With its pens taken out, a shaken drawing toy still has to run, on three short legs that otherwise fold out of the way. This is one of them.
- It turns on an M3 bolt, the datum, between two holder cheeks. A narrow heel on each cheek presses on it, centred 4.8 mm from the bolt's axis; the heels are 2 mm apart.
- A pen barrel, 8.1 mm thick, stands parallel to it when folded, 12.5 mm from the axis.
- It swings from straight down to straight up and stays where it is put.
- The lowest part of the toy hangs 15.6 mm below the axis and should clear the table by at least 5 mm.
- It carries a third of about 1 N, with a shaking force of 2.8 N on the whole toy.
- Children handle it, so it needs rounded edges.
- 150,000 a year.

To clear the table by 5 mm the leg must reach at least 20.6 mm below its bolt. It reaches 23.4 mm, which gives 7.8 mm.

The shape is a flat slot, 11.6 mm wide and 2 mm thick, so that it just fills the gap between the heels. The head's 5.8 mm radius brings the heels on to it at every angle, and their pressure gives the friction that holds the setting. The same radius leaves 2.6 mm to the pen barrel. The round tip stands on the table at any small lean.

ABS is stiff enough at this thickness for the small load and rubs evenly on the heels. The mould parts in the middle plane, and all outer edges have a 0.3 mm radius for the child's fingers. The bolt hole is 3.2 mm.

The model, in CadQuery:

```python
"""Paddle."""

import cadquery as cq

BOLT_HOLE_D = 3.2
PADDLE_W, PADDLE_L, PADDLE_T = 11.6, 17.6, 2


def make_paddle():
    """A fold-down leg, on which the toy runs when its pens are out. It is no cam: the bolt through it clamps the pen."""
    return (
        cq.Workplane("XY", origin=(0, 0, -PADDLE_T / 2))
        .center(PADDLE_L / 2, 0)
        .slot2D(PADDLE_L + PADDLE_W, PADDLE_W)
        .extrude(PADDLE_T)
        .faces("|Z")
        .edges()
        .fillet(0.3)
        .faces(">Z")
        .workplane(origin=(0, 0, 0))
        .hole(BOLT_HOLE_D)
    )


result = make_paddle()
```
